An electric screwdriver with a round barrel must be held upright on a spring-loaded slide, and come out to the front for service.

Datum: barrel axis, z = 0 at the lower edge of the grip.

- Barrel: 35 mm diameter, straight up to z = 40.
- A separate front cap closes on the barrel with four M4 screws at x = ±24, z = 8 and 26.5.
- Behind, a plate 58 mm wide has its face at y = 33. It has M4 threads at x = ±24, z = 17.25, and two 4 mm dowels at x = ±20, z = 7, standing out 6 mm.
- Two guide rods with M5 ends rise from the block's top at x = ±21, y = 24. Their springs press down with up to 30 N together.
- The axis must return to its place after the block has been removed.
- 300 a year.

I mill the block from 6061, standing upright, so the half-round seat is one continuous cut and stays parallel to the barrel.

It is 58 mm wide like the plate behind it, and 35 mm high, within the barrel's straight part. The split face lies 0.5 mm behind the axis. With the cap set back equally, a 1 mm gap remains and the screws squeeze the barrel, not the two halves.

The pinch threads sit at x = ±24, leaving 4.5 mm of metal to the bore. Between them, two M4 screws pass through to the plate. Their heads sink 9 mm into the split face, where the cap covers them.

Two blind holes of 4.03 mm slide over the dowels and bring the axis back. The rods' M5 threads are 11 mm deep and stop above the cross holes.

The part in CadQuery (millimetres):

```python
"""Clamp block."""

import math
import cadquery as cq

DOWEL_GRIP = 0.03  # the dowel holes are reamed so much over size, to slide on m6 pins
CLAMP_W = 58
CLAMP_H = 35
CLAMP_BACK = 33
BARREL_D = 35
CLAMP_GAP = 1
CLAMP_SCREW_X = 24
CLAMP_SCREW_Z = (8, 26.5)
CLAMP_DOWEL = (20, 7)
ROD_AT = (21, 24)
PITCH = {4: 0.7, 5: 0.8}
CLEARANCE = {4: 4.5}
COUNTERBORE = {4: 7.6}


def pair(half, middle=0):
    return (middle - half, middle + half)


def spun(profile):
    """The solid that a profile of (radius, depth) sweeps round z, down from its mouth."""
    points = [(0, 0)] + [(r, -depth) for r, depth in profile]
    return cq.Workplane("XZ").polyline(points).close().revolve(360, (0, 0), (0, 1)).val()


def sink(profile, plane, places):
    """Holes of that profile, (radius, depth) from its mouth, at each place on the plane."""
    tool = spun(profile)
    return plane.pushPoints(places).eachpoint(lambda loc: tool.moved(loc), True)


def point(d, depth):
    return [(d / 2, depth), (0, depth + d / 2 / math.tan(math.radians(59)))]


def reamed(d, depth):
    """A blind reamed hole ends in what its drill leaves. The mouth is chamfered."""
    lead = 0.3
    return [(d / 2 + lead, 0), (d / 2, lead), (d / 2, depth - 0.5), (d / 2 - 0.1, depth - 0.5), *point(d - 0.2, depth)]


def tapped(m, depth):
    """A blind tapped hole."""
    core, deep = round(m - PITCH[m], 1), depth + round(1.5 * PITCH[m] + 0.2, 1)
    return [(m / 2, 0), (m / 2, depth), (core / 2, depth), *point(core, deep)]


split = CLAMP_GAP / 2
top = cq.Workplane("XY", origin=(0, 0, CLAMP_H))
front = cq.Workplane("XZ", origin=(0, split, 0))
back = cq.Workplane("ZX", origin=(0, CLAMP_BACK, 0))  # its x runs along Z, its y along X

CLAMP_SCREWS = [(x, z) for x in pair(CLAMP_SCREW_X) for z in CLAMP_SCREW_Z]
CLAMP_FOOT_SCREWS = [(x, sum(CLAMP_SCREW_Z) / 2) for x in pair(CLAMP_SCREW_X)]
CLAMP_DOWELS = [(CLAMP_DOWEL[1], x) for x in pair(CLAMP_DOWEL[0])]

block = (
    cq.Workplane("XY")
    .box(CLAMP_W, CLAMP_BACK - split, CLAMP_H, centered=(True, False, False))
    .translate((0, split, 0))
    .cut(cq.Workplane("XY").circle(BARREL_D / 2).extrude(CLAMP_H))
    .cut(sink(tapped(5, 11), top, [(x, ROD_AT[1]) for x in pair(ROD_AT[0])]))
    .cut(sink(tapped(4, 11), front, CLAMP_SCREWS))
    .copyWorkplane(front)
    .pushPoints(CLAMP_FOOT_SCREWS)
    .cboreHole(CLEARANCE[4], COUNTERBORE[4], 9)
    .cut(sink(reamed(4 + DOWEL_GRIP, 7.5), back, CLAMP_DOWELS))
)

result = block
```
